Design the beam that carries a prosthetic thumb with its drive and swings it across the palm; 100 a year.

Origin on the thumb's base pin: X along it, Z toward the tip, positions as (y, z) in mm. The 3 mm pin runs in two bushes, 4.5 outside and 2.2 long. The swing axis lies along Y at z −48.5. At its +Y end come a 4 mm pivot, an M2.5 countersunk screw and two 90° cone-ended pins at 3.55 radius, 140° and −40° from X. At the other end a cap 4.6 wide seats at y −3, with M1.6 screws at x ±6.7.

Inside go a motor 10 wide, 12 deep, axis at y 1.2; a drive block 10 wide, its 12.5 ears bearing back at z −8.1, with 1.5 mm cross pins at (−3.95, −24.3) and (6.05, −24.3); and a 3 mm link on a 2 mm pin at (5.4, 2.4).

Stay within y −6.6 to 10.9. The heel passes over a worm's cover: beyond 7.05 mm from the swing axis it must end by y 7.8. Loads: 400 N screw thrust, 1.3 N m swing. Expect sweat.

Everything inside drops in from one side, so the beam is an open channel, which a mill can reach. I choose 7075-T6 for strength at low weight, anodised against sweat. Casting dies don't pay at 100 a year.

The section is 17 mm wide and runs from y −6.3 to 10.8, inside the room given. The channel is 10.1 mm wide for motor and block. It opens to 12.6 mm beyond z −8.1, and the two steps take the screw's thrust through the block's ears. The cheeks there are 2.2 mm thick, the full length of a bush. Behind the motor the floor leaves 3.2 mm of wall, and 2.4 mm where a groove runs round the outside. The large bevels thin the channel's two back corners to 1.6 mm, and to 0.76 mm in that groove. The 1.3 N m swing, over the 12.7 mm between the cheeks' middles, puts 102 N on each cheek's 30 mm², or 3.4 MPa. The corners pass this force between floor and cheeks as shear: even if all of it went through the 2.1 mm length of the groove, 0.76 mm thick, that would be 64 MPa, and 7075-T6 yields in shear at about 290 MPa.

The pivot centres in a 4 mm recess 1.2 mm deep, so its screw only clamps. Two 90° dimples take the cone-ended pins. Lugs left on the floor hold the link's pin to both sides of a 3.2 mm slot, and a 2.2 mm hole in one cheek lets that pin in. The heel's back edge is rounded about the swing axis, to pass over the worm's cover. This cuts through the floor at its two end corners, over the last 1.6 mm, where the channel's end is open anyway.

CAD program (build123d, mm):

```python
"""Thumb carrier."""

import math
from collections import namedtuple
from build123d import *

SWING_RANGE = (0, 80)
CARRIER_L = 48.5
THUMB_ANCHOR = (5.4, 2.4)
LINK_PIN = 2
SPRING_PIN = 1.5
PIN_SLIP = 0.02  # a bonded pin's play, which retaining compound fills
PLAY = 0.05  # a side, between faces that slide
LEAD_IN, SMALL_LEAD_IN = 0.3, 0.15  # chamfer on pins, journals and the mouths of their bores; the small one where the wall is thin
HOUSE_W, HOUSE_FRONT, HOUSE_BACK, HOUSE_TOP, BACK_FLAT = 17, -6.3, 10.8, 4.3, 8.1
NOSE_R, HOUSE_EDGE = 5.5, 0.8
NECK_W = 2.1
CARRIER_NECKS, CARRIER_NECK_DEEP = (-17.2, -33.5), 0.8
SLOT_L = 6.9
SLOT_W = 1.1
SLOT_DEEP = 1
END_SLOT_Y = 9.1
CHANNEL_W, FORK_W, FLOOR, FORK_END = 10.1, 12.6, 7, -6.7
SEAT = 7.6
LUG_W = 5.8
RIB_FRONT = 3.55
RIB_END = -3.5
LINK_SLOT = 3.2
BUSH_D = 4.5
BED_END, BED_R = -19, 2.1  # where the deeper bed of the motor ends
CARRIER_TAIL, HEEL_Y = 6.8, 7.3  # beyond the swing axis; the large bevels run round it up to this level, over the worm's cover
SHOULDER = -8.1
GUIDE = -2.4
EAR_R = 0.5
BLOCK_PINS = [(-3.95, -24.3), (6.05, -24.3)]  # their ends lie just under the carrier's faces
WHEEL_PIVOT_D = 4
PIVOT_PILOT = 1.2
CLUTCH_R = 3.55
DIMPLE_R = 0.95
CAP_ARM = 4.6
CAP_SEAT = -3
CAP_SCREW_X = 6.7
SECTOR = 90 - sum(SWING_RANGE) / 2  # the cone-ended pins lie 90 deg to each side of this angle from X
BEVEL_Y = HOUSE_BACK - (HOUSE_W - BACK_FLAT) / 2
COARSE_PITCH = {1.6: 0.35, 2: 0.4, 2.5: 0.45, 3: 0.5}
CLEARANCE = {1.6: 1.8, 2: 2.2, 2.5: 2.7, 3: 3.2}
SUNK_HEAD = {1.6: (3, 0.15), 2: (4.48, 0), 2.5: (5.6, 0), 3: (6.72, 0)}  # diameter, and height of its round edge
UP = (Align.CENTER, Align.CENTER, Align.MIN)
X = Vector(1, 0, 0)
Y = Vector(0, 1, 0)
CUT, KEEP = Mode.SUBTRACT, Mode.INTERSECT


def polar(r, angle, centre=(0, 0)):
    return centre[0] + r * math.cos(math.radians(angle)), centre[1] + r * math.sin(math.radians(angle))


def both_sides(points):
    """A right half, completed by its mirror image."""
    return [*points, *[(-p[0], *p[1:]) for p in reversed(points)]]


def path(points, closed=True):
    """Lines through (u, v) or (u, v, corner radius)."""
    spots, corners = [Vector(p[0], p[1]) for p in points], []
    for k, (p, spot) in enumerate(zip(points, spots)):
        if len(p) < 3 or not p[2]:
            corners.append([spot])
            continue
        back, on = (spots[k - 1] - spot).normalized(), (spots[(k + 1) % len(spots)] - spot).normalized()
        half = math.radians(back.get_angle(on)) / 2
        corners.append(
            [
                spot + back * (p[2] / math.tan(half)), spot + (back + on).normalized() * (p[2] / math.sin(half) - p[2]),
                spot + on * (p[2] / math.tan(half))
            ]
        )
    edges = []
    for k, corner in enumerate(corners):
        if len(corner) == 3:
            edges.append(Edge.make_three_point_arc(*corner))
        following = corners[(k + 1) % len(corners)][0]
        if (closed or k < len(corners) - 1) and (following - corner[-1]).length > 1e-5:
            edges.append(Edge.make_line(corner[-1], following))
    return Wire(edges)


def sketch(plane, points):
    """A closed outline on a plane, facing the way the plane does."""
    face = Face(points if isinstance(points, Wire) else path(points))
    return plane * (face if face.normal_at().Z > 0 else -face)


def side(x):
    """Sketches in (y, z), extruded toward +X."""
    return Plane.YZ.offset(x)


def front(y):
    """Sketches in (x, z), extruded toward -Y."""
    return Plane.XZ.offset(-y)


def plan(z):
    return Plane.XY.offset(z)


def oblong(u0, u1, v0, v1, r=0):
    return [(u0, v0, r), (u1, v0, r), (u1, v1, r), (u0, v1, r)]


Hole = namedtuple("Hole", "at along d depth ream tap thread sink pitch", defaults=(False, 0, 0, 0, 0))


def reamed(at, along, d, depth):
    return Hole(Vector(at), along, d, depth, ream=True)


def drilled(at, along, d, depth):
    return Hole(Vector(at), along, d, depth)


def tapped(at, along, m, thread, pitch=None):
    """A thread of that useful length, drilled three pitches deeper."""
    pitch = pitch or COARSE_PITCH[m]
    return Hole(Vector(at), along, round(20 * (m - pitch)) / 20, thread + 3 * pitch, tap=m, thread=thread, pitch=pitch)


def sunk(at, along, m, depth, above=0, under=0):
    """The clearance hole of a countersunk screw; its cone may start above the face, to clear a fillet, and the head lie under the face."""
    return Hole(Vector(at) - along * above, along, CLEARANCE[m], depth + above, sink=round(SUNK_HEAD[m][0] + 2 * (SUNK_HEAD[m][1] + above + under), 2))


def chamfered(hole, size=LEAD_IN):
    """With a lead-in at its mouth."""
    return hole._replace(sink=hole.d + 2 * size)


def far_mouth(hole, length):
    """The same lead-in at the other end of a through hole of that length."""
    return Hole(hole.at + hole.along * length, -hole.along, hole.d - 0.5, 1, sink=hole.sink)


def drill(holes):
    """Cuts these holes in the piece that is being built, each with the drill's point."""
    for h in holes:
        r = h.d / 2
        mouth = [
            (h.sink / 2, -0.2), (h.sink / 2, 0), (r, h.sink / 2 - r)
        ] if h.sink else [(h.tap / 2, -0.2), (h.tap / 2, h.thread), (r, h.thread)] if h.tap else [(r, -0.2)]
        axial = Plane(h.at, z_dir=h.along)
        revolve(
            sketch(Plane(h.at, axial.x_dir, -axial.y_dir), [(0, -0.2), *mouth, (r, h.depth), (0, h.depth + 0.6 * r)]), Axis(h.at, h.along), mode=CUT
        )


def rims(part, x):
    """The edges round the two side faces at -x and +x."""
    return [e for e in part.edges() if all(abs(abs((e @ t).X) - x) < 1e-4 for t in (0, 0.5, 1))]


def housing_section(z, inset=0.0):
    """The outline across a housing, with small bevels in front and large ones behind."""
    half, slant = HOUSE_W / 2 - inset, inset * math.tan(math.pi / 8)
    return sketch(
        plan(z),
        both_sides(
            [
                (HOUSE_W / 2 - HOUSE_EDGE - slant, HOUSE_FRONT + inset), (half, HOUSE_FRONT + HOUSE_EDGE + slant), (half, BEVEL_Y - slant),
                (BACK_FLAT / 2 - slant, HOUSE_BACK - inset)
            ]
        )
    )


def housing_body(end, necks, neck_deep):
    """The outside with its necks and round nose, and the channel, fork and steps that the drive lies in."""
    with BuildPart() as body:
        stations = [(end, 0)]
        for z in sorted(necks):
            stations += [(z - NECK_W / 2 - neck_deep, 0), (z - NECK_W / 2, neck_deep), (z + NECK_W / 2, neck_deep), (z + NECK_W / 2 + neck_deep, 0)]
        loft([housing_section(*s) for s in [*stations, (HOUSE_TOP - HOUSE_EDGE, 0), (HOUSE_TOP, HOUSE_EDGE)]], ruled=True)
        with BuildPart(mode=Mode.PRIVATE) as nose:
            extrude(
                sketch(
                    side(-HOUSE_W / 2),
                    [(HOUSE_FRONT, end - 2), (HOUSE_BACK + 2, end - 2), (HOUSE_BACK + 2, HOUSE_TOP), (HOUSE_FRONT, HOUSE_TOP, NOSE_R)]
                ),
                amount=HOUSE_W
            )
            chamfer(rims(nose, HOUSE_W / 2), HOUSE_EDGE)
        add(nose.part, mode=KEEP)
        channel, fork = CHANNEL_W / 2, FORK_W / 2
        extrude(
            sketch(front(GUIDE), both_sides([(channel, end - 1), (channel, SHOULDER, EAR_R), (fork, SHOULDER, EAR_R + 0.05), (fork, HOUSE_TOP + 1)])),
            amount=HOUSE_W, mode=CUT
        )
        slide = [(channel, end - 1), (channel, FORK_END - 0.25), (channel + 0.25, FORK_END - 0.25), (fork, FORK_END + 0.75), (fork, HOUSE_TOP + 1)]
        extrude(sketch(front(FLOOR), both_sides(slide)), amount=FLOOR - GUIDE, mode=CUT)
        extrude(sketch(front(SEAT), both_sides([(channel, end - 1), (channel, BED_END, BED_R)])), amount=SEAT - GUIDE, mode=CUT)  # bed of the drive block's rear end and the motor
    return body.part


def housing_holes(anchor):
    """The lugs round the anchor pin are too thin for a press fit: it slides in, and retaining compound holds it."""
    seats = chamfered(reamed((HOUSE_W / 2, 0, 0), -X, BUSH_D, HOUSE_W + 1), SMALL_LEAD_IN)
    return [
        seats, far_mouth(seats, HOUSE_W), *[drilled((HOUSE_W / 2, *pin), -X, SPRING_PIN, HOUSE_W + 0.5) for pin in BLOCK_PINS],
        reamed((-LUG_W / 2, *anchor), X, LINK_PIN + PIN_SLIP, LUG_W + 0.7)
    ]


CARRIER_END = -CARRIER_L - CARRIER_TAIL
CAP_HOLES = [tapped((s * CAP_SCREW_X, CAP_SEAT, -CARRIER_L), Y, 1.6, 3.6) for s in (-1, 1)]
WHEEL_HOLE = sunk((0, SEAT, -CARRIER_L), Y, 2.5, HOUSE_BACK - SEAT)
CLUTCH_DIMPLES = [polar(CLUTCH_R, SECTOR + s * 90, (0, -CARRIER_L)) for s in (-1, 1)]  # (x, z)
HEEL_R = BACK_FLAT / 2 + HOUSE_BACK - HEEL_Y
ANCHOR_WAY = drilled((-HOUSE_W / 2, *THUMB_ANCHOR), X, LINK_PIN + 0.2, (HOUSE_W - FORK_W) / 2 + 0.5)  # lets the anchor pin in

with BuildPart() as carrier:
    add(housing_body(CARRIER_END, CARRIER_NECKS, CARRIER_NECK_DEEP))
    extrude(sketch(side(-LUG_W / 2), oblong(RIB_FRONT, FLOOR + 0.5, RIB_END, HOUSE_TOP)), amount=LUG_W)  # lugs of the coupling link
    extrude(
        sketch(front(SEAT), oblong(-LINK_SLOT / 2, LINK_SLOT / 2, THUMB_ANCHOR[1] - 3.6, HOUSE_TOP + 4, LINK_SLOT / 2 - 0.05)), amount=SEAT,
        mode=CUT
    )
    extrude(
        sketch(plan(HOUSE_TOP), oblong(-SLOT_L / 2, SLOT_L / 2, END_SLOT_Y - SLOT_W / 2, END_SLOT_Y + SLOT_W / 2, SLOT_W / 2)), amount=-SLOT_DEEP,
        mode=CUT
    )
    extrude(  # seat of the pivot cap
        sketch(side(-HOUSE_W), oblong(HOUSE_FRONT - 1, CAP_SEAT, -CARRIER_L - CAP_ARM / 2 - PLAY, -CARRIER_L + CAP_ARM / 2 + PLAY)),
        amount=2 * HOUSE_W, mode=CUT
    )
    with Locations(front(HOUSE_BACK) * Pos(0, -CARRIER_L)):
        Cylinder(WHEEL_PIVOT_D / 2, PIVOT_PILOT, align=UP, mode=CUT)  # seat of the pivot
    with Locations(front(HOUSE_BACK)), Locations(*CLUTCH_DIMPLES):
        Cone(DIMPLE_R, 0, DIMPLE_R, align=UP, mode=CUT)
    revolve(  # round heel
        sketch(plan(-CARRIER_L), [(BACK_FLAT / 2, HOUSE_BACK), (HEEL_R, HEEL_Y), (HOUSE_W, HEEL_Y), (HOUSE_W, HOUSE_BACK)]),
        Axis((0, 0, -CARRIER_L), Y), 180, mode=CUT
    )
    drill(housing_holes(THUMB_ANCHOR) + CAP_HOLES + [WHEEL_HOLE, ANCHOR_WAY])

result = carrier.part
```
